This part is one end of the open frame round a diesel generator set that weighs 1.1 kN filled. Two identical ends meet at the set's mid-length. Measure along from there, across from the centre line, and up from the frame's underside.

- Two floor channels, 16 high and 420 long, run across between the frame's sides. One lies 166 to 288 along in one direction, the other 181 to 337 in the other.
- Two lifting tubes, 20 square, butt against each end's top bar at 325 along, 135 either side and 527.5 up. Each pulls up with 300 N here.
- Tabs for the deck rails, 18 high, meet the uprights at 325 along and 439 up.
- The fuel cap reaches 525 up and must stay below the frame's top.
- The bay allows 425 along, 600 across and 630 up.

It works outdoors under a canopy. We need 6,000 a year.

Each end is one length of 25 x 25 x 1.5 S235 tube, bent into half a sill, a post, the top bar, a post and half a sill. Four bends replace four welded corners. The open ends butt against those of the second hoop, which is the same part turned round.

All bends have a 62 mm centreline radius. That leaves 321 mm of the top bar straight, so the lifting tubes, whose outer sides are 145 from the centre, land on a flat face. The posts are straight up to 465, above the rail tabs.

At 540 high, the top bar stands 15 mm above the fuel cap.

In a lift, each 300 N pull acts 87.5 mm from a post's centre. Even with free ends that is 26 N m on about 970 mm³, or 27 MPa, against a yield of 235. The thin wall is therefore enough for the lift; jolts and welds are still to be tested.

CAD program (FreeCAD, mm):

```python
"""Frame hoop. One end of the frame: half a sill, a post, the top bar, a post, half a sill."""

import math
import FreeCAD as App
import Part
from FreeCAD import Vector

LENGTH, WIDTH = 700, 470
FRAME_BOTTOM, FRAME_TOP = 120, 660
TUBE, TUBE_WALL, TUBE_CORNER, TUBE_BEND = 25, 1.5, 3, 62
INNER_X, INNER_Y = LENGTH / 2 - TUBE, WIDTH / 2 - TUBE


def rounded_square(size, r):
    """A square face with rounded corners, across the X axis."""
    flat = size / 2 - r
    middle = flat + r * math.sqrt(0.5)
    edges = []
    for k in range(4):
        turn = App.Rotation(Vector(1, 0, 0), 90 * k)
        a, b, c, d = [turn.multVec(Vector(0, y, z)) for y, z in (
            (size / 2, -flat), (size / 2, flat), (middle, middle), (flat, size / 2))]
        edges += [Part.makeLine(a, b), Part.Arc(b, c, d).toShape()]
    return Part.Face(Part.Wire(edges))


def bent(section, points, r):
    """Sweeps a section along straight runs and bends of radius r."""
    solids, here = [], points[0]
    for before, corner, after in zip(points, points[1:], points[2:]):
        along = (corner - before).normalize()
        onward = (after - corner).normalize()
        axis = along.cross(onward).normalize()
        angle = along.getAngle(onward)
        setback = r * math.tan(angle / 2)
        start = corner - along * setback
        centre = start + axis.cross(along) * r

        solids.append(section.extrude(start - here))
        section = section.translated(start - here)
        solids.append(section.revolve(centre, axis, math.degrees(angle)))
        section = section.rotated(centre, axis, math.degrees(angle))
        here = corner + onward * setback
    solids.append(section.extrude(points[-1] - here))
    return solids[0].multiFuse(solids[1:]).removeSplitter()


def square_tube(size, wall=TUBE_WALL):
    return rounded_square(size, TUBE_CORNER).cut(rounded_square(size - 2 * wall, TUBE_CORNER - wall)).Faces[0]


HOOP_SIDE = [(0, TUBE / 2), (INNER_X + TUBE / 2, TUBE / 2), (INNER_X + TUBE / 2, FRAME_TOP - FRAME_BOTTOM - TUBE / 2)]
HOOP_LINE = [Vector(x, s * (INNER_Y + TUBE / 2), z) for s in (-1, 1) for x, z in HOOP_SIDE[::-s]]

hoop = bent(square_tube(TUBE).translated(HOOP_LINE[0]), HOOP_LINE, TUBE_BEND)

result = hoop
Part.show(result)
```
